Job: seal a swinging vane on all its edges. 1,500 are needed a year.

- The chamber is 76 mm in bore and 28.5 mm long, with R4 corners, in hard-anodised aluminium. Measure from its axis and mid-length.
- The core, in glass-filled polyamide, has a blade 4.4 mm thick that reaches radius 36 and ±12.25 mm, with R2 corners. Its hub is 32 mm across and equally long.
- Against one end of the hub stands a snap ring of 27.5 mm outside diameter; against the other, a shaft shoulder of 28 mm. Both turn with the vane. No air may pass the hub's ends.
- Pressure reaches 8 bar, from either side, and reverses on every swing.
- The seal slides at up to 0.7 m/s, from -10 to 60 °C.
- Together with the fixed wall's seal, friction should stay under 2.5 N m.

TPU bonds to polyamide when it is injected onto it, and it wears well, so the seal is moulded on the core. The gap all round is 2 mm. I make the lips 2.35 mm high, which squeezes them by 15%.

Air comes from both sides, so the blade's band has two lips, 4 mm apart over their outer faces, with a V between them. Each lip is upright toward its air and slopes at 25° behind, which props it against folding over. Its land is only 0.4 mm wide when free; the squeeze brings part of the slope to bear too, up to 1.1 mm in all. A full-width band would touch over all 4 mm and rub more; with these lips I estimate 2 N m for both seals, still to be tested.

The outer corners follow the chamber's R4, grown by the squeeze. Each end of the hub carries a ring with one such lip. Its back slopes down to a 28.3 mm bore, just clear of snap ring and shoulder, on which it leans under pressure. The gate sits in a dimple in the V, 1.5 mm wide, with its floor at radius 37.3, so it lies 0.7 mm inside the bore. A pad between the lips, at radius 38.3, would press 0.3 mm into the bore, and a gate mark on it could lift the lips. The dimple's ends slope up along the blade's edge, so that the soft TPU rides off the steel that forms it when the mould opens toward both ends.

CAD program (build123d, mm):

```python
"""Vane seal. The band round the blade, and on each end of the hub a ring with one lip, whose back slopes down to its bore."""

from math import radians, tan
from build123d import *

CHAMBER_X = (21, 49.5)


def section(origin, *rows):
    """Rows (diameter, station, edge) as seen from a piece's own origin."""
    return [(d, round(x - origin, 3), edge[0] if edge else 0) for d, x, *edge in rows]


CHAMBER_D, CHAMBER_CORNER, HUB_D = 76, 4, 32  # the seals' corners have this radius too, which leads them into the bore
SEAL_HEIGHT = 2  # of the vane's seal
HALF_CHAMBER = (CHAMBER_X[1] - CHAMBER_X[0]) / 2
SEAL_SQUEEZE, SEAL_CLEAR = 0.35, 0.4
HALF_CORE = HALF_CHAMBER - SEAL_HEIGHT
BLADE, BLADE_R, WEB, DRAFT = 4.4, CHAMBER_D / 2 - SEAL_HEIGHT, 3, 0.6
BAND, LIP = 4, 0.4  # narrow lips of 75 Shore A keep the friction near 2 N m
GATE_R, GATE_WIDTH, GATE_SWEEP = CHAMBER_D / 2 - 0.7, 1.5, 2  # the gate's dimple: floor, width, and the radius that slopes its ends
LIP_BACK = 25  # the slope behind each lip of a band, so that the air can't fold it over
HUB_RING_BORE = 28.3  # the spread snap ring passes; under pressure the rings lean on it and on the shaft's shoulder
ROOT_FILLET, POCKET_FILLET, WEB_FILLET, BLADE_CORNER = 1.2, 1, 0.8, CHAMBER_CORNER - SEAL_HEIGHT
VANE_WEDGE, WEDGE_WALL = [(-8.4, -11), (-7, -30), (7, -30), (8.4, -11)], 2


def half_section(outside, inside=None):
    """The sketch of a turned piece, with its chamfers and radii."""
    rows = outside + (inside[::-1] if inside else [(0, outside[-1][1], 0), (0, outside[0][1], 0)])
    with BuildSketch(Plane.XZ) as sketch:
        Polygon(*[(d / 2, z) for d, z, _ in rows], align=None)
        for d, z, edge in rows:
            if edge:
                corner = sketch.vertices().sort_by_distance((d / 2, z, 0))[0]
                chamfer(corner, edge) if edge > 0 else fillet(corner, -edge)
    return sketch.sketch


def front_face(z):
    return Plane.XY.offset(z)


def rear_face(z):
    """The plane at z, looking toward -z."""
    return Plane((0, 0, z), x_dir=(1, 0, 0), z_dir=(0, 0, -1))


def strip(half_width, y0, y1):
    return [(-half_width, y0), (half_width, y0), (half_width, y1), (-half_width, y1)]


def vane_body():
    """Hub and blade, braced by a wedge that is cored from both ends down to a middle web."""
    with BuildPart() as vane:
        with BuildSketch() as wall:
            Circle(HUB_D / 2)
            Polygon(*strip(BLADE / 2, -BLADE_R, 0), align=None)
            Polygon(*VANE_WEDGE, align=None)
            fillet(wall.vertices().filter_by(lambda v: -BLADE_R + 1 < v.Y < -1), ROOT_FILLET)
        extrude(amount=HALF_CORE, taper=DRAFT)
        fillet(vane.edges().group_by(Axis.Z)[-1].sort_by(Axis.Y)[0], BLADE_CORNER)
        with BuildSketch(front_face(WEB / 2)) as pockets:
            Polygon(*VANE_WEDGE, align=None)
            offset(amount=-WEDGE_WALL, kind=Kind.INTERSECTION)
            Rectangle(BLADE, CHAMBER_D, mode=Mode.SUBTRACT)
            Circle(HUB_D / 2, mode=Mode.SUBTRACT)
            fillet(pockets.vertices(), POCKET_FILLET)
        extrude(amount=HALF_CORE, taper=-DRAFT, mode=Mode.SUBTRACT)
        fillet(vane.edges().filter_by_position(Axis.Z, WEB / 2 - 0.1, WEB / 2 + 0.1), WEB_FILLET)
        mirror(about=Plane.XY)
    return vane.part


def seal_band(lip_d, groove_d, way):
    """A band with a V between two lips that fills the chamber's section from these diameters outward, on the side way (1: up)."""
    half, corner = HALF_CHAMBER + SEAL_SQUEEZE, -(CHAMBER_CORNER + SEAL_SQUEEZE)
    inner, outer = groove_d / 2, CHAMBER_D / 2 - SEAL_CLEAR
    with BuildPart() as band:
        with BuildSketch(Plane.YZ) as groove:
            with Locations((way * (inner + outer) / 2, 0)):
                Rectangle(outer - inner, 2 * (HALF_CHAMBER - SEAL_CLEAR))
            fillet(groove.vertices().filter_by(lambda v: abs(v.X) > inner + 1), CHAMBER_CORNER - SEAL_CLEAR)
        extrude(amount=BAND / 2, taper=-LIP_BACK)
        mirror(about=Plane.YZ)
        revolve(half_section(section(0, (CHAMBER_D + 2 * SEAL_SQUEEZE, -half, corner), (CHAMBER_D + 2 * SEAL_SQUEEZE, half, corner)),
                             section(0, (lip_d, -half), (lip_d, half))), Axis.Z, mode=Mode.INTERSECT)
    return band.part


end_d, base, top = HUB_D - 2 * HALF_CORE * tan(radians(DRAFT)), SEAL_HEIGHT - SEAL_CLEAR, SEAL_HEIGHT + SEAL_SQUEEZE
with BuildPart() as hub_ring:
    revolve(half_section(section(0, (end_d, 0), (end_d, top)),
                         section(0, (HUB_RING_BORE, 0), (HUB_RING_BORE, base), (end_d - 2 * LIP, top))), Axis.Z)
with BuildPart() as seal:
    add(seal_band(HUB_D - 1, HUB_RING_BORE, -1))
    with Locations((0, -GATE_R - GATE_SWEEP)):  # the gate's dimple, in the V between the lips
        Cylinder(GATE_SWEEP, GATE_WIDTH, rotation=(0, 90, 0), mode=Mode.SUBTRACT)
    with Locations(front_face(HALF_CORE), rear_face(-HALF_CORE)):
        add(hub_ring)
    add(vane_body(), mode=Mode.SUBTRACT)

result = seal.part
```
